- Braces an outfeed table lengthwise. There is one along each side, so 600 a year.
- It runs level between two legs, 250 mm above the floor. The legs are 40 mm square slotted aluminium profile, and their facing sides are 1,335 mm apart.
- Each leg's slot has an 8.4 mm mouth with 4 mm lips. At this height a 7 mm hole through the leg lets a driver in from outside.
- Load: a robot pushes a row of cartons along the table top, 700 mm up, with at most 200 N for both sides together.
- The table comes in parts and is put up on site.
- People's shins and hands pass its ends.

One side of the table takes 100 N at 700 mm, which is 70 N m. The stretcher's two ends share it, 35 N m each, and neither joint may open. An M8 screw drawn up to 5 kN keeps this hollow 40 mm end face shut until the push between face and leg has moved about 9 mm from the middle, which is 5,000 x 9 mm = 45 N m. A single joint that had to carry all 70 N m would gap at one edge, though it would tip right over only at 5,000 x 20 mm = 100 N m. So one screw in the middle of each end is enough, provided that the face is large and square and that both screws are tight.

That points to 40 mm slotted profile in 6063-T6, the same width as the legs. It is sawn to 1,335 mm and arrives anodised. Each end is tapped M8, 23 mm deep, in the core hole that the profile already has. The screw's head slides into the leg's slot, and a key through the leg tightens it. An M8 x 25 holds 21 mm of thread past the lip.

The sawn edges are broken by 0.3 mm, because they would scratch a hand.

The model, in CadQuery:

```python
"""Table stretcher, built upright: its length runs along z, about its middle. In the table it lies level."""

import cadquery as cq

EDGE_BREAK = 0.3  # of the cut edges that a hand meets, on pieces too large to tumble
STOUT = 40  # slotted aluminium profile
TABLE_LEGS = (-970, 405)

mouth, lip, wide, side, floor, core, bore, screw = 8.4, 4, 20, 3.5, 9, 7, 6.8, 8

STRETCHER_L = TABLE_LEGS[1] - TABLE_LEGS[0] - STOUT

half = STOUT / 2
flank = [
    (mouth / 2, half),
    (mouth / 2, half - lip),
    (wide / 2, half - lip),
    (wide / 2, half - lip - side),
    (floor / 2, core),
]
groove = (
    cq.Workplane("XY")
    .polyline(flank + [(-x, y) for x, y in reversed(flank)])
    .close()
    .extrude(STRETCHER_L / 2, both=True)
)
corner_hollows = (
    cq.Workplane("XY")
    .rarray(STOUT - 10, STOUT - 10, 2, 2)
    .rect(5, 5)
    .extrude(STRETCHER_L / 2, both=True)
    .edges("|Z")
    .fillet(1)
)

piece = (
    cq.Workplane("XY")
    .box(STOUT, STOUT, STRETCHER_L)
    .edges("|Z")
    .fillet(STOUT / 13)
    .cut(corner_hollows)
)
for angle in (0, 90, 180, 270):
    piece = piece.cut(groove.rotate((0, 0, 0), (0, 0, 1), angle))

# The sawn ends lie open to the hand; the bore's edges stay sharp
piece = piece.faces("<Z or >Z").edges().chamfer(EDGE_BREAK)
piece = piece.faces(">Z").workplane(origin=(0, 0, 0)).hole(bore)

# Tapped ends
for end in (">Z", "<Z"):
    piece = piece.faces(end).workplane(origin=(0, 0, 0)).hole(screw, half + 3)

result = piece
```
